The controller of a classroom robot needs a front that looks plain white until lamps light up behind it.

Datum: the centre of the body's rim; x right, y up, z outward, in mm.

- The body is 55.8 square with corners of R4 and walls of 1.5. Its rim is at z = 0.
- A circuit board has its front at z = -2.6 and must be held down there.
- Tapping screws of 2 mm come from behind at (±24.6, 16.2) and (±24, -24) and end at z = 1.6. No screw may show in front.
- The lamps are 5 × 5 at 5.6 pitch, centred at y = 3.3, inside a black grid that ends at z = 1.9.
- Three keys at y = -19.2 stand out to z = 3.5: 9.4 × 9.4 at x = 0, and 9.4 × 6.4 at x = ±12.5, corners R1.5. Wider flanges on their left and right edges must stop behind the front, at z = 1.9 or above.
- It gets dropped from desks.
- 30,000 a year.

Light has to pass a wall that also survives a fall from a desk. White polycarbonate does both at 1.3 mm. The wall's inner side lies at 1.9 mm, where the black grid ends, so little light strays from one square to the next. The same surface holds back the key flanges. In a fall polycarbonate cracks from sharp notches, so the inner corner all round this wall and the feet of the posts have a radius of 0.6 mm, about half the wall. It ends 0.4 mm short of the middle key's opening, which leaves the flanges a flat seat.

The front is a shallow moulded tray, 55.8 mm square and 3.2 mm high, with its outer edge rounded by 0.9 mm. A lip 1.2 mm high enters the body with 0.1 mm of play a side and lines up the two.

Four posts reach back to the board and clamp it when the screws are drawn tight. Their 1.7 mm pilots, 0.85 of the screw's diameter as polycarbonate needs, stop 1.1 mm short of the outside, so nothing shows in front. The key openings leave 0.15 mm all round each key. All features lie along one direction, so the mould needs no slides.

The model, in build123d:

```python
"""Controller face. A plain white front, thin enough for the lamps to shine through."""

from build123d import *

PITCH = 8
DRAFT = 1
SIDES = (-1, 1)
CASE = 55.8
CASE_R = 4
WALL = 1.5
FACE_T, FACE_WALL, FACE_EDGE, FACE_LIP_T, FACE_LIP_H, FACE_PLAY = 3.2, 1.3, 0.9, 1.2, 1.2, 0.1
FACE_ROOT_R = 0.6  # round the wall's inner side and at the posts' feet: about half the wall, since polycarbonate cracks from sharp corners
HOLE_ROW = 3 * PITCH
CASE_SCREWS = [(s * x, y) for s in SIDES for x, y in ((24.6, 16.2), (HOLE_ROW, -HOLE_ROW))]  # the lower pair comes in through pin holes in the body's back
SCREW_PILOT = 1.7
POST_D = 4.4
POST_SPAN = 52.5
PILOT_DEPTH = 4.7
BOARD_T = 1.6
BOARD_Z = -4.2
BOARD_FRONT = BOARD_Z + BOARD_T
KEY_X, KEY_Y, KEY_W, KEY_H, PLAY_KEY_H, KEY_R = 12.5, -19.2, 9.4, 6.4, 9.4, 1.5
KEY_GAP = 0.15
KEY_SEAT = FACE_T - FACE_WALL
BASE = (Align.CENTER, Align.CENTER, Align.MIN)


def drafted(sketch, start, end, draft=DRAFT):
    """The sketch drawn from Z = start to Z = end, narrowing on its way."""
    with BuildPart() as part:
        extrude(sketch, abs(end - start), dir=(0, 0, 1), taper=draft)
    return Pos(0, 0, start) * (part.part if end > start else part.part.mirror(Plane.XY))


KEYS = [(-KEY_X, KEY_H), (0, PLAY_KEY_H), (KEY_X, KEY_H)]


def face_room():
    inner = CASE - 2 * (WALL + FACE_PLAY + FACE_LIP_T)
    with BuildPart() as room:
        with BuildSketch(Plane.XY.offset(-FACE_LIP_H)):
            RectangleRounded(inner, inner, CASE_R - WALL - FACE_LIP_T)
        extrude(amount=FACE_LIP_H + FACE_T - FACE_WALL, taper=DRAFT)
    return room.part


with BuildSketch() as lip:
    RectangleRounded(CASE - 2 * (WALL + FACE_PLAY), CASE - 2 * (WALL + FACE_PLAY), CASE_R - WALL)
with BuildSketch() as posts:
    with Locations(*CASE_SCREWS):
        Circle(POST_D / 2)
    RectangleRounded(POST_SPAN, POST_SPAN, CASE_R - WALL, mode=Mode.INTERSECT)
with BuildPart() as part:
    with BuildSketch():
        RectangleRounded(CASE, CASE, CASE_R)
    extrude(amount=FACE_T, taper=DRAFT)
    fillet(part.edges().group_by(Axis.Z)[-1], FACE_EDGE)
    add(drafted(lip.sketch, 0, -FACE_LIP_H))
    add(face_room(), mode=Mode.SUBTRACT)
    add(drafted(posts.sketch, KEY_SEAT, BOARD_FRONT))
    fillet(part.edges().filter_by_position(Axis.Z, KEY_SEAT - 0.01, KEY_SEAT + 0.01), FACE_ROOT_R)
    with Locations(*[(x, y, BOARD_FRONT) for x, y in CASE_SCREWS]):
        Cylinder(SCREW_PILOT / 2, PILOT_DEPTH, align=BASE, mode=Mode.SUBTRACT)
    with BuildSketch(Plane.XY.offset(FACE_T)):
        for x, h in KEYS:
            with Locations((x, KEY_Y)):
                RectangleRounded(KEY_W + 2 * KEY_GAP, h + 2 * KEY_GAP, KEY_R + KEY_GAP)
    extrude(amount=-FACE_WALL, mode=Mode.SUBTRACT)

result = part.part
```
